Please design the rib that holds up the overhanging edge of a cart's deck. We need 600 a year.

Measure from the girder's outer web face (x = 0) and the underside of the 15 mm deck (z = 0, down).
- The girder's top flange lies under the deck, 20 thick, and stands 20 out from the web. Fillet welds of up to 10 run along it.
- A vertical edge band has its inner face at x = 247.
- A flat lip at the band's foot begins at x = 205, with its top at z = 109. Stay clear of it.
- A diaphragm inside the girder backs the web at each rib.

Worst load: a 49 kN foot on the deck, centred 215 from the web. Assume that one rib takes it all. The cart works indoors and is painted.

This is a short cantilever with the deck as its tension flange, so a flat plate welded to web and deck is enough. It is 12 mm S235, plasma-cut.

The root is 110 deep and the outer end 98, so the lower edge passes about 9 above the lip. One straight 45 mm snipe at the top inner corner clears the girder's flange and its welds.

Two sections matter. At the snipe's outer end the moment is 49 x 0.17 = 8.3 kN m. With a 150 wide strip of deck that gives about 176 MPa at the lower edge. At the web only the lower 65 is joined. It pushes with 10.5 kN m / 0.085 m = 124 kN, or 159 MPa. Both stay under the 235 MPa yield, with no help counted from the edge band.

The model, in FreeCAD:

```python
"""Edge rib. x counts from the girder's outer web face; y is the height above the floor, with the deck's underside at y = 710. The plate lies about z = 0."""

import FreeCAD as App
import Part
from FreeCAD import Vector

DECK_W = 2200
DECK_T = 15
DECK_Z = 725
UNDER = DECK_Z - DECK_T
OVERHANG = 8  # the deck stands proud of end plates and edge bands
PLATE_T = 12
GAUGE, GAUGE_PLAY = 1435, 15  # standard gauge, P24 rail
WHEEL_W = 100
FLANGE_W = 25
WHEEL_X = (GAUGE - GAUGE_PLAY) / 2 - FLANGE_W + WHEEL_W / 2
GIRDER_W = 200
WEB_X = WHEEL_X + GIRDER_W / 2
TOP_W, TOP_T = 240, 20
TOP_LAP = (TOP_W - GIRDER_W) / 2
COPE = TOP_LAP + TOP_T + 5  # one snipe round a top flange and both its welds
BAND_T = 10
BAND_X = DECK_W / 2 - OVERHANG - BAND_T
EDGE_RIB_ROOT_Z, EDGE_RIB_Z = 600, 612


def outline(points, z=0):
    """A face through these corners."""
    corners = [Vector(x, y, z) for x, y in points]
    return Part.Face(Part.makePolygon(corners + corners[:1]))


def gusset_head(out):
    """The top of a gusset: under the deck, and round the girder's top flange. x counts from the web."""
    return [(out, UNDER), (COPE, UNDER), (0, UNDER - COPE)]


profile = outline([(0, EDGE_RIB_ROOT_Z), (BAND_X - WEB_X, EDGE_RIB_Z), *gusset_head(BAND_X - WEB_X)], -PLATE_T / 2)
result = profile.extrude(Vector(0, 0, PLATE_T))
Part.show(result)
```
